Three finger holders hang on this hub, which slides along a gripper's axis and moves them all at once. The datum is the level of the holders' M3 pins, which lie 16 mm from the axis at 120 degrees: each holder has a fork 16.2 mm wide with 6.1 mm free round the pin, the 7.99 mm guide rod comes from below and ends 3.5 mm above, and a 2 mm triangular flange on the rod's end, with corners of 3.7 mm radius round three M3 screws 8.2 mm from the axis, carries the hub. A bush comes within 7.9 mm below the datum, a jam pulls with 203 N shared by the three pins, and the yearly need is 200.

The hub is little more than three lugs round a hole. Each lug is 15.7 mm wide, which leaves 0.25 mm on each side in its fork, and has a 5.5 mm radius round the pin. The whole hub takes the same height, 11 mm, so it prints flat in PETG without steps and stays 2.4 mm above the bush.

The flange is sunk flush in the top, with 0.15 mm of play round it. The rod's pull then arrives as pressure on the pocket's floor, and the three brass inserts only work when the fingers are pushed open. Between an insert's hole and the rod's seat 2.2 mm of plastic remain.

Below the pocket the rod sits in a drilled 8.05 mm hole, 9 mm long, which keeps the hub square to it. The pivots are drilled too, since a printed cross hole comes out slightly flat. Fillets of 3 mm join the arms.

The model, in build123d:

```python
"""Hub. z = 0 is the level of the holders' pivots."""

import math
from build123d import *

INSERT_D = 4
INSERT_HOLE_L = 7
INSERT_LEAD = 0.3
PIVOT_HOLE = 3.2
LEAD_IN = 0.4
FINGER_ANGLES = (180, 300, 60)
ROD_SEAT = 8.05
HUB_REACH, HUB_R, HUB_W, HUB_BLEND, HUB_SCREW_R = 16, 5.5, 15.7, 3, 8.2
ROD_FLANGE_T, ROD_FLANGE_R, ROD_FLANGE_PLAY = 2, 3.7, 0.15
DOWN = (Align.CENTER, Align.CENTER, Align.MAX)
HUB_SCREWS = [Rot(0, 0, a) * Pos(HUB_SCREW_R, 0, 0) for a in FINGER_ANGLES]


def insert_holes(places, depth=INSERT_HOLE_L):
    """Holes for heat-set inserts, sunk from each place"""
    with BuildPart() as holes, Locations(*places):
        Cylinder(INSERT_D / 2, depth, align=DOWN)
        Cone(INSERT_D / 2, INSERT_D / 2 + INSERT_LEAD, INSERT_LEAD, align=DOWN)
    return holes.part


def rod_flange_outline(play=0):
    with BuildSketch() as outline:
        RegularPolygon(HUB_SCREW_R, 3, rotation=FINGER_ANGLES[0])
        offset(amount=ROD_FLANGE_R + play)
    return outline.sketch


with BuildPart() as hub:
    with BuildSketch() as plan:
        with PolarLocations(0, 3, FINGER_ANGLES[0]):
            Rectangle(HUB_REACH, HUB_W, align=(Align.MIN, Align.CENTER))
        fillet([v for v in plan.vertices() if math.hypot(v.X, v.Y) < HUB_REACH], HUB_BLEND)
    extrude(amount=HUB_R, both=True)
    with PolarLocations(HUB_REACH, 3, FINGER_ANGLES[0]):
        Cylinder(HUB_R, HUB_W, rotation=(90, 0, 0))
        Cylinder(PIVOT_HOLE / 2, HUB_W, rotation=(90, 0, 0), mode=Mode.SUBTRACT)
    extrude(rod_flange_outline(ROD_FLANGE_PLAY).moved(Pos(0, 0, HUB_R)), amount=-ROD_FLANGE_T, mode=Mode.SUBTRACT)
    chamfer(hub.faces().sort_by(Axis.Z)[-1].inner_wires()[0].edges(), LEAD_IN)
    add(insert_holes([Pos(0, 0, HUB_R - ROD_FLANGE_T) * place for place in HUB_SCREWS]), mode=Mode.SUBTRACT)
    with Locations(Pos(0, 0, -HUB_R) * Rot(180, 0, 0)):
        CounterSinkHole(ROD_SEAT / 2, ROD_SEAT / 2 + LEAD_IN, counter_sink_angle=90)

result = hub.part
```
